Design the front tube of a needle scaler. Zero is the barrel's nose face; distances run forward unless marked "behind".

- Spacer fixed on the barrel: Ø35.88, from 0.5 to 17 behind. Its Ø32 groove, 7 mm wide, starts 5.25 behind; hold the tube there, at any angle.
- Barrel: swells to Ø36 at 24.4 behind.
- Needle holder: Ø35.75, from 8 to 28. It slides forward up to about 25 mm and needs a final stop beyond that.
- Return spring: Ø31, from 21 to a seat you provide at 88. It pushes with 79 N, and up to 165 N in use.
- Needles: a bundle 22.4 mm across, tips at 188. At least 50 mm must show, and the bundle must stay together.

The tool works between frames 60 mm apart, in wet and grit, and gets knocked. Needles are changed on site with one hexagon key. 10,000 a year.

The tube guides the holder, seats the spring and gathers the needles, so it is one stepped piece. It is cold-formed with its neck in C10C steel, then bored, tapped and painted.

The outside is 44 mm. The main bore of 36 mm leaves a 4 mm wall, enough for three turns of M8. Three M8 dog-point screws at 120° reach into the spacer's groove and take the spring's push on its front wall. One 4 mm key frees them.

At 54 mm the bore steps down to 33 mm. That stops the holder after 26 mm and guides the spring. At 88 mm it narrows to 26 mm, which forms the spring's seat and leaves 1.8 mm round the bundle.

The nose is 32 mm outside, for a better view of the work, and ends at 121 mm, so 67 mm of needle shows. The neck is a gentle double curve, which suits forming.

CAD program (FreeCAD, mm):

```python
"""Needle tube. X runs along the axis to the rear, so forward is -X; the barrel's nose face, the brief's zero, is at X = -64."""

from math import atan2, cos, radians, sin

import FreeCAD as App
import Part
from FreeCAD import Vector

EDGE = 0.5
LEAD = 0.8
NOSE_X = -64
TUBE_D, TUBE_X, TUBE_END, SPOUT_D, NECK_FROM, NECK_TO = 44, -185, -40, 32, -162, -146
TUBE_BORE, SPRING_BORE, SPOUT_BORE, SPRING_X = 36, 33, 26, -152
THROW = 26  # over this way the spring takes up a whole blow, so the holder turns back short of its stop
SCREW_D = 8
SCREW_X = -56
SCREW_ANGLES = (132, 252, 12)
FLANGE_T = 8
HEAD_ROOM = 7
SKIRT_L = 7
HOLDER_T = 6
ANVIL_X = NOSE_X - FLANGE_T
HOLDER_X = ANVIL_X - HEAD_ROOM - HOLDER_T


def polar(r, angle):
    return r * cos(radians(angle)), r * sin(radians(angle))


def radii(outline):
    return [Vector(x, d / 2, 0) for x, d in outline]


TUBE_WAIST = ((NECK_FROM + NECK_TO) / 2, (SPOUT_D + TUBE_D) / 2)
STOP_X = HOLDER_X - SKIRT_L - THROW
TUBE_INSIDE = [(TUBE_END, TUBE_BORE + 2 * EDGE), (TUBE_END - EDGE, TUBE_BORE), (STOP_X, TUBE_BORE), (STOP_X, SPRING_BORE), (SPRING_X, SPRING_BORE),
               (SPRING_X, SPOUT_BORE), (TUBE_X, SPOUT_BORE)]

neck_start, waist, neck_end = radii([(NECK_FROM, SPOUT_D), TUBE_WAIST, (NECK_TO, TUBE_D)])

# The neck is two equal arcs, tangent to the spout, to each other and to the tube
half = waist - neck_start
neck_r = half.Length ** 2 / (2 * half.y)
slope = atan2(half.y, half.x)
to_middle = Vector(neck_r * sin(slope), neck_r * (1 - cos(slope)), 0)

spout = Part.makePolygon(radii([(TUBE_X, SPOUT_D - 2 * LEAD), (TUBE_X + LEAD, SPOUT_D), (NECK_FROM, SPOUT_D)]))
neck = [
    Part.Arc(neck_start, neck_start + to_middle, waist).toShape(),
    Part.Arc(waist, neck_end - to_middle, neck_end).toShape(),
]
body = Part.makePolygon(
    radii([(NECK_TO, TUBE_D), (TUBE_END - EDGE, TUBE_D), (TUBE_END, TUBE_D - 2 * EDGE), *TUBE_INSIDE, (TUBE_X, SPOUT_D - 2 * LEAD)])
)
profile = Part.Face(Part.Wire([*spout.Edges, *neck, *body.Edges]))
tube = profile.revolve(Vector(0, 0, 0), Vector(1, 0, 0), 360)

for angle in SCREW_ANGLES:
    tube = tube.cut(Part.makeCylinder(SCREW_D / 2, TUBE_D, Vector(SCREW_X, 0, 0), Vector(0, *polar(1, angle))))

result = tube
Part.show(result)
```
